- Large wheel of the first belt stage in a robot's roll drive: 4:1 from a 20-tooth motor pulley, HTD 5M belt, 9 mm wide.
- It sits on a hollow steel shaft whose knurled foot is 26.08 mm across. Heights are from the shaft's lower end.
- Belt: from -3.5 to 5.5.
- A 37 mm flange of the next belt stage is pressed on above, from 8.5 to 10. It turns with the wheel and needs a seat at 8.5.
- Below stands a fixed axle foot, 44 mm across, its top at -1. The plate that carries it runs out under the wheel's rim, its top at -7.
- Side walls: 67 mm from the axis.
- 7 N m at peak, about 1,200 rpm, with frequent reversals. Low inertia matters.

A ratio of 4:1 from 20 teeth means 80 teeth, or 126 mm over the tips. With the belt on it that leaves about 2 mm to the walls.

So large a wheel that keeps reversing should be light. I turn it from 6061-T6 and mill the teeth. The rim is 12 mm wide for the 9 mm belt. Inside it only a 7 mm web remains, with six 24 mm holes.

The web lies at the top of the rim. This leaves a hollow underneath, 112 mm across and 5 deep, which drops over the fixed axle foot with 1 mm to spare. The rim ends at -5, 2 mm above the foot's plate. The belt can then run low, beside the axle's foot.

A hub 34 mm across rises 1.5 mm above the web and gives the next stage's flange its seat. It also lengthens the press fit to about 8 mm. The knurl carries 7 N m / 0.013 m = 540 N there, so no key is needed.

The model, in build123d:

```python
"""Intermediate pulley. z = 0 is the rim's lower face, 5 mm below the shaft's lower end."""

from collections import namedtuple
from math import cos, pi, radians, sin, sqrt, tan
from build123d import *

UP = (0, 0, 1)
DOWN = (0, 0, -1)
REAR = (1, 0, 0)
NEAR = (0, -1, 0)
STANDING = (Align.CENTER, Align.CENTER, Align.MIN)
PITCH = {3: 0.5, 4: 0.7, 5: 0.8, 6: 1.0, 8: 1.25, 10: 1.5, 12: 1.75}
TAP_DRILL = {3: 2.5, 4: 3.3, 5: 4.2, 6: 5.0, 8: 6.8, 10: 8.5, 12: 10.2}
POINT_ANGLE = 140
LEAD_IN = 0.5
REAM_STOCK = 0.2
Holes = namedtuple("Holes", "name mouths way d depth tap blind head sink ream", defaults=(False, False, None, None, False))


def polar(r, angle):
    return r * cos(radians(angle)), r * sin(radians(angle))


def circle_of(pcd, count, z, first=0, x=0):
    return [(x + u, v, z) for u, v in (polar(pcd / 2, first + 360 * k / count) for k in range(count))]


Stage = namedtuple("Stage", "small large length width z")
BELT_PITCH = 5
CORD_DEPTH = 0.57
GROOVE_R, GROOVE_DEPTH, GROOVE_FLARE, TOOTH_TIP_R = 1.56, 2.16, 7, 0.48  # the HTD 5M pulley groove, JB/T 7512.2
MODULE = BELT_PITCH / pi
ROLL_1 = Stage(20, 80, 500, 9, 13)


def tip_r(teeth):
    return round(teeth * MODULE / 2 - CORD_DEPTH, 2)


PULLEY_FACE = 12
ROLL_STEP = 26
WHEEL_HOLLOW, WHEEL_WEB, WHEEL_HUB_D, WHEEL_HUB_H = 112, 7, 34, 1.5
WHEEL_HOLES = Holes("lightening holes", circle_of(74, 6, PULLEY_FACE), DOWN, 24, WHEEL_WEB)


def outline(corners, plane=Plane.XY):
    """A polygon on a plane; a third number rounds that corner."""
    with BuildSketch() as sketch:
        Polygon(*[c[:2] for c in corners], align=None)
        for u, v, r in (c for c in corners if len(c) > 2):
            fillet(sketch.vertices().sort_by_distance((u, v, 0))[0], r)
    face = sketch.sketch.face()
    return plane * (face if face.normal_at().Z > 0 else -face)


def level(z):
    return Plane.XY.offset(z)


def turned(corners, x=0, y=0, mode=Mode.ADD):
    """Revolves (radius, height) corners about an upright axis."""
    revolve(outline(corners, Plane((x, y, 0), REAR, NEAR)), Axis((x, y, 0), UP), mode=mode)


def disc(d, z0, z1, x=0, y=0, mode=Mode.ADD):
    with Locations((x, y, min(z0, z1))):
        Cylinder(d / 2, abs(z1 - z0), align=STANDING, mode=mode)


def bore(d, mouth, floor, x=0, y=0, lead=0):
    """A flat-bottomed bore, with a lead-in at its mouth."""
    disc(d, mouth, floor, x, y, Mode.SUBTRACT)
    if lead:
        turned([(0, mouth), (d / 2 + lead, mouth), (d / 2, mouth + (lead if floor > mouth else -lead))], x, y, Mode.SUBTRACT)


def drill_size(holes):
    return TAP_DRILL[holes.d] if holes.tap else round(holes.d - REAM_STOCK, 1) if holes.ream else holes.d


def drilled_depth(holes):
    """How far the drill's full diameter goes: three pitches past a blind thread, and a little past a reamer."""
    return holes.depth + (0 if not holes.blind else 3 * PITCH[holes.d] if holes.tap else 1.5 if holes.ream else 0)


def drill(*sets):
    for holes in sets:
        r, core, end = holes.d / 2, drill_size(holes) / 2, drilled_depth(holes)
        mouth = [(0, 0), (r, 0)]
        if holes.head:
            mouth = [(0, 0), (holes.head[0] / 2, 0), (holes.head[0] / 2, holes.head[1]), (r, holes.head[1])]
        if holes.sink:
            mouth = [(0, -0.2), (holes.sink / 2 + 0.2, -0.2), (r, holes.sink / 2 - r)]
        tip = [(core, holes.depth), (core, end), (0, end + core / tan(radians(POINT_ANGLE / 2)))] if holes.blind else [(0, holes.depth)]
        cutter = Solid.revolve(outline([*mouth, (r, holes.depth), *tip], Plane.XZ), 360, Axis.Z)
        with Locations(*[Plane(m, z_dir=holes.way).location for m in holes.mouths]):
            add(cutter, mode=Mode.SUBTRACT)


def groove_centre(teeth):
    return tip_r(teeth) - GROOVE_DEPTH + GROOVE_R


def groove_side(teeth, clear=0):
    """One side of the groove on +x, so far clear of the metal: the foot and the head of the flank, the end of the tip's rounding, and its centre."""
    root, along, across = Vector(groove_centre(teeth), 0), Vector(polar(1, GROOVE_FLARE)), Vector(polar(1, 90 + GROOVE_FLARE))
    start = root + across * (GROOVE_R + TOOTH_TIP_R)
    flank = along * (sqrt((tip_r(teeth) - TOOTH_TIP_R) ** 2 - start.dot(across) ** 2) - start.dot(along))
    foot, centre = root + across * (GROOVE_R - clear), start + flank
    return foot, foot + flank, centre.normalized() * (tip_r(teeth) + clear), centre


def toothed(teeth, z):
    """A 5M pulley's section: round roots, flared flanks and rounded tips; a tooth stands on +x."""
    foot, head, tip, _ = groove_side(teeth)
    with BuildLine() as pitch:
        Line(foot, head)
        TangentArc(head, tip, tangent=head - foot)
        mirror(about=Plane.XZ)
        ThreePointArc(foot, (tip_r(teeth) - GROOVE_DEPTH, 0), (foot.X, -foot.Y))
        ThreePointArc(tip, polar(tip_r(teeth), 180 / teeth), Vector(tip.X, -tip.Y).rotate(Axis.Z, 360 / teeth))
    with BuildSketch() as section:
        make_face([edge.rotate(Axis.Z, (k + 0.5) * 360 / teeth) for k in range(teeth) for edge in pitch.edges()])
    face = section.sketch.face()
    return level(z) * (face if face.normal_at().Z > 0 else -face)


with BuildPart() as pulley:
    extrude(toothed(ROLL_1.large, 0), PULLEY_FACE)
    disc(WHEEL_HUB_D, PULLEY_FACE, PULLEY_FACE + WHEEL_HUB_H)  # it holds the second belt's lower flange clear of the web
    bore(WHEEL_HOLLOW, 0, PULLEY_FACE - WHEEL_WEB)
    bore(ROLL_STEP, PULLEY_FACE + WHEEL_HUB_H, 0, lead=LEAD_IN)
    drill(WHEEL_HOLES)

result = pulley.part
```
